- Fastens aluminium cones to steel flanges in a belt pulley, for good.
- Holes: 5.2 mm through both parts, countersunk at 90° to 8.5 mm on the aluminium's belt side.
- Total grip: 9.6 mm from the belt side to the back of the steel.
- A belt passes the countersunk side, so nothing may stand above it.
- Room on the steel side: 9.8 mm diameter, 6 mm high.
- Worst load on one: 220 N across and 1,000 N along its axis, pulsing once a turn.
- Dust, splashed water, −30 to 110 °C.
- 14 in each pulley, 280,000 a year.

A joint that is never undone, 280,000 times a year, suits a solid rivet set in a press. Soft C10C is cold headed and zinc plated. The 5 mm shank goes in freely and swells to fill the 5.2 mm hole, so the parts can't shift under the pulsing torque.

The countersunk head finishes 0.15 mm below the aluminium's face, clear of the belt. The tail is upset on the steel, which bears the setting force better than the casting would. It forms a flat head of 7.8 × 1.8 mm, inside the room given.

At 1,000 N the filled shank carries 1,000 / 21.2 = 47 MPa. The tail's head shears at 1,000 / (π × 5.2 × 1.8) = 34 MPa.

CAD program (OpenSCAD, mm):

```openscad
// Rivet. As set: the countersunk head lies in the sheave, the shank fills its hole, the tail is upset on the steel flange.

$fn = 96;

WALL = 5.2;
EDGE = 0.4;
LIFT = 1.4;
RIVET_HOLE_D = 5.2;
RIVET_HEAD_D = 7.8;
RIVET_HEAD_H = 1.8;
SINK_D = 8.5;
RIVET_SUNK = 0.15;  // countersunk heads lie below the lands
FLANGE_T = 3;

shank = RIVET_HOLE_D / 2;
sink = SINK_D / 2 - RIVET_SUNK;
head = RIVET_HEAD_D / 2;
grip = WALL + LIFT + FLANGE_T;

module rivet() {
    rotate_extrude()
        polygon(concat(
            [
                [0, RIVET_SUNK],
                [sink - EDGE, RIVET_SUNK],
                [sink - EDGE, RIVET_SUNK + EDGE],
                [shank, SINK_D / 2 - shank],
                [shank, grip],
                [head, grip]
            ],
            [for (a = [0 : 360 / $fn : 90])
                [head - EDGE + EDGE * cos(a), grip + RIVET_HEAD_H - EDGE + EDGE * sin(a)]],
            [[0, grip + RIVET_HEAD_H]]
        ));
}

rivet();
```
